The roof of our humanoid's torso ties the two side walls together and carries the neck. Take the neck's pan axis as datum, x sideways, y toward the back.

- Side walls below: 6 mm thick, M3 threads in their top edges at x = ±119, y = -22, 30 and 78.
- Pan servo above: a 36 mm wide case with M2.5 threads in its underside at x = ±14, y = 12 and 34. A 22 mm idler disc turns on the axis and stands 4 mm out of that underside, with an 8 mm boss 1.5 mm beyond it.
- Two neck cheeks above: M2.5 threads in their feet at x = ±21, y = 3 and 15.
- The neck cable needs holding at (0, 44), the camera cable at (44, 64).

Neck and head weigh 0.9 kg; the pan drive peaks at 3 N m. Dry indoor use, ten pieces a year.

A flat 4 mm sheet of 6061-T6 reaches both walls and braces them against each other. It measures 244 x 118 mm and is laser-cut, with small holes drilled in a jig.

The servo lies flat on the sheet. Its idler disc drops through a 23.5 mm hole, which leaves 0.75 mm all round, so the neck needs no raised seat. The neck's load enters in the middle, and there the two front windows leave 64 mm of sheet between them. These and three rear windows save weight; the neck and camera cables pass through two of the rear ones.

Pairs of slots, 4.5 x 7 mm, take cable ties at the two cable points. The plate is too long for the tumbler, so its edges are broken by milling, and it is then anodised.

CAD program (CadQuery, mm):

```python
"""Torso top."""

import cadquery as cq


def grid(us, vs):
    return [(u, v) for u in us for v in vs]


def both(size):
    return -size, size


CHEEK = 4
STOUT = 5
PLATE = 6
CLEAR = {2: 2.4, 2.5: 2.9, 3: 3.4, 4: 4.5, 5: 5.5}
CLOSE = 2.6  # the servo's M2.5 screws fit their holes, and so hold it on the pan axis within 0.05
TIE_SLOT = (4.5, 7)  # a cable tie passes through it
TIE_PAIR = grid(both(5), (0,))
NECK_TIE = (0, 44)
CAMERA_TIE = (44, 64)
SMALL_WIDTH = 36
SMALL_HORN = 22
SMALL_MOUNTS = grid(both(14), (12, 34))
HORN_ROOM = 1.5
FRAME_X = 122
FRAME_FRONT = -30
FRAME_BACK = 88
SIDE_X = FRAME_X - PLATE / 2
FRAME_ROW = (-22, 30, 78)
NECK_X = SMALL_WIDTH / 2 + 0.5 + STOUT / 2
NECK_FEET = (3, 15)


def panel(u0, u1, v0, v1, thickness, radius=3):
    return (
        cq.Workplane("XY")
        .center((u0 + u1) / 2, (v0 + v1) / 2)
        .rect(u1 - u0, v1 - v0)
        .extrude(thickness / 2, both=True)
        .edges("|Z")
        .fillet(radius)
    )


def shifted(spots, by):
    return [(u + by[0], v + by[1]) for u, v in spots]


top = (
    panel(*both(FRAME_X), FRAME_FRONT, FRAME_BACK, CHEEK)
    .copyWorkplane(cq.Workplane("XY", origin=(0, 0, CHEEK / 2)))
    .pushPoints(SMALL_MOUNTS)
    .hole(CLOSE)
    .pushPoints([(0, 0)])
    .hole(SMALL_HORN + HORN_ROOM)
    .pushPoints(shifted(TIE_PAIR, NECK_TIE) + shifted(grid((0,), both(6.5)), CAMERA_TIE))
    .slot2D(TIE_SLOT[1], TIE_SLOT[0], 90)
    .cutBlind(-CHEEK)
    .pushPoints(grid(both(NECK_X), NECK_FEET))
    .hole(CLEAR[2.5])
    .pushPoints(grid(both(SIDE_X), FRAME_ROW))
    .hole(CLEAR[3])
)

for window in [
    (-22, 22, 52, 80),
    (-108, -32, 42, 80),
    (54, 108, 42, 80),
    (-110, -32, -21, 34),
    (32, 110, -21, 34),
]:
    top = top.cut(panel(*window, 60, 6))

result = top
```
